The arms of a waiter robot are steel tubes inside a light skin, split into two pieces. Yours is the piece on the robot's right, the same for both arms: 400 a year. It should look like a slim human arm with its hand under a tray. Painted, wiped daily, no tray load.

All positions lie in the arm's middle plane, from the shoulder axis. The 25 mm tube runs down from 15 to 65 below, leans forward to 50 ahead at 282 below, then runs level to 363 ahead; its bends have a 50 mm radius. From it two 16 mm posts rise through the hand, 247 and 349 ahead. A cable leaves upwards through a 14 mm grommet hole 392 ahead. Plates 8 mm thick in the middle plane will be fitted to your inside. A shoulder cap hides everything higher than 57 below. The tray's fittings start 253 below and its rim 258 below, and its front edge is 472 ahead.

Splitting the arm at its middle plane settles most of it. Each piece is then an open shell that is widest at the cut, so it lifts straight off a forming tool, and posts, cable and plates all lie on the seam.

I form it from 3.5 mm ABS sheet, which leaves a wall of about 2.6 mm, and saw it off at the middle plane, 0.09 mm short for the glue. The depth goes from 38 mm at the upper arm to 28 at the wrist and 42 across the hand, then tapers to the fingertips, 466 mm ahead and just behind the tray's edge. The hand's top lies 260 mm below the axis, 7 mm under the tray's fittings and just clear of its rim.

The upper end is cut 54 mm below the axis, so it ends 3 mm inside the cap. Half-round notches in the hand's top edge fit the posts, at 16.2 mm, and the grommet, at 14 mm. They are drilled with the shell clamped to a backing block.

CAD program (CadQuery, mm):

```python
"""Right arm half. The arm's middle plane is x = 0, and the robot's right is -x. Ahead is -y, and z counts up from the floor; the shoulder axis lies at y = -13, z = 1285."""

import math
import cadquery as cq

ARM_T = 2.6
ARM_TOP = 1231
ARM_SEAM = 0.18
ARM = ((38, 1252, -56, 1282, 38, 2), (24, 1208, -61, 1230, 38, 2), (7, 1164, -66, 1180, 37, 2), (-5, 1118, -73, 1132, 36, 2), (-12, 1070, -80, 1088, 35, 2),
       (-17, 1025, -88, 1056, 35, 2), (-33, 985, -100, 1041, 35, 2), (-75, 964, -117, 1031, 35, 2), (-135, 963, -148, 1025, 34, 2), (-200, 968, -200, 1024, 32, 2),
       (-255, 979, -255, 1025, 29, 2.1), (-305, 984, -305, 1025, 28, 2.2), (-346, 982, -346, 1025, 35, 2.3), (-380, 978, -379, 1024, 42, 2.2),
       (-406, 977, -403, 1023, 38, 2.5), (-432, 978, -426, 1021, 38, 2.5), (-455, 982, -448, 1021, 35, 2.4), (-470, 990, -465, 1019, 27, 2.2), (-477, 998, -474, 1014, 16, 2),
       (-479, 1004, -478, 1009, 6, 2))
TRAY_Y = -311
TRAY_SCREW_PITCH = 102
CORE_Z = 1003
PAD_D = 16
WRIST_WAY = 14
WRIST_Y = -405
PADS = (TRAY_Y + TRAY_SCREW_PITCH / 2, TRAY_Y - TRAY_SCREW_PITCH / 2)


def row_at(rows, z):
    """The row at z, on curves that pass through the given rows and never overshoot them."""
    k = min(max(sum(r[0] <= z for r in rows) - 1, 0), len(rows) - 2)
    h = rows[k + 1][0] - rows[k][0]
    t, out = (z - rows[k][0]) / h, []
    for i in range(1, len(rows[0])):
        before, rate, after = ((rows[j + 1][i] - rows[j][i]) / (rows[j + 1][0] - rows[j][0]) for j in (max(k - 1, 0), k, min(k + 1, len(rows) - 2)))
        p, q = (2 * rate * other / (rate + other) if rate * other > 0 else 0 for other in (before, after))
        out.append((1 + 2 * t) * (1 - t) ** 2 * rows[k][i] + t * (1 - t) ** 2 * h * p + t * t * (3 - 2 * t) * rows[k + 1][i] + t * t * (t - 1) * h * q)
    return out


def oval(turn, fullness):
    c, s = math.cos(turn), math.sin(turn)
    r = (abs(c) ** fullness + abs(s) ** fullness) ** (-1 / fullness)
    return r * c, r * s


def normal(surface, along, turn):
    return (surface(along, turn + 1e-3) - surface(along, turn - 1e-3)).cross(surface(along + 0.05, turn) - surface(along - 0.05, turn)).normalized()


def arm_point(along, turn):
    y0, z0, y1, z1, half, fullness = row_at([(k, *r) for k, r in enumerate(ARM)], along)
    u, v = oval(turn, fullness)
    return cq.Vector(-half * u, (y0 + y1) / 2 + (y0 - y1) / 2 * v, (z0 + z1) / 2 + (z0 - z1) / 2 * v)


def arm_body(wall=0.0):
    """An arm with its hand about its own middle plane, less a wall."""
    last, rings = len(ARM) - 1, []
    for along in (k / 3 for k in range(3 * last + 1)):
        turns = [math.tau * (k / 22 - 0.5) for k in range(23)]
        points = [arm_point(along, t) - normal(arm_point, along, t) * wall for t in turns]
        if along in (0, last):
            y0, z0, y1, z1 = ARM[int(along)][:4]
            way = cq.Vector(0, z1 - z0, y0 - y1).normalized()
            points = [p - way * ((p - cq.Vector(0, y0, z0)).dot(way) - wall) for p in points]
        rings.append(points)
    skin = cq.Face.makeSplineApprox(rings, tol=0.05, minDeg=3, maxDeg=3)
    rims = sorted(skin.Edges(), key=lambda e: e.Length())[:2]
    ends = [cq.Face.makeFromWires(cq.Wire.assembleEdges([edge])) for edge in rims]
    return cq.Solid.makeSolid(cq.Shell.makeShell([skin, *ends])).fix()


def make_left_arm_half():
    """The +x half of either arm."""
    side = cq.Workplane("XY", origin=(50 + ARM_SEAM / 2, 0, ARM_TOP - 600)).box(100, 1200, 600, centered=(True, True, False))
    ways = (
        cq.Workplane("XY", origin=(0, 0, CORE_Z))  # under the tray
        .pushPoints([(0, y) for y in PADS])
        .circle(PAD_D / 2 + 0.1)
        .moveTo(0, WRIST_Y)
        .circle(WRIST_WAY / 2)
        .extrude(40)
    )
    return cq.Workplane(obj=arm_body()).intersect(side).cut(arm_body(ARM_T)).cut(ways)


piece = make_left_arm_half()

result = piece.mirror("YZ")
```
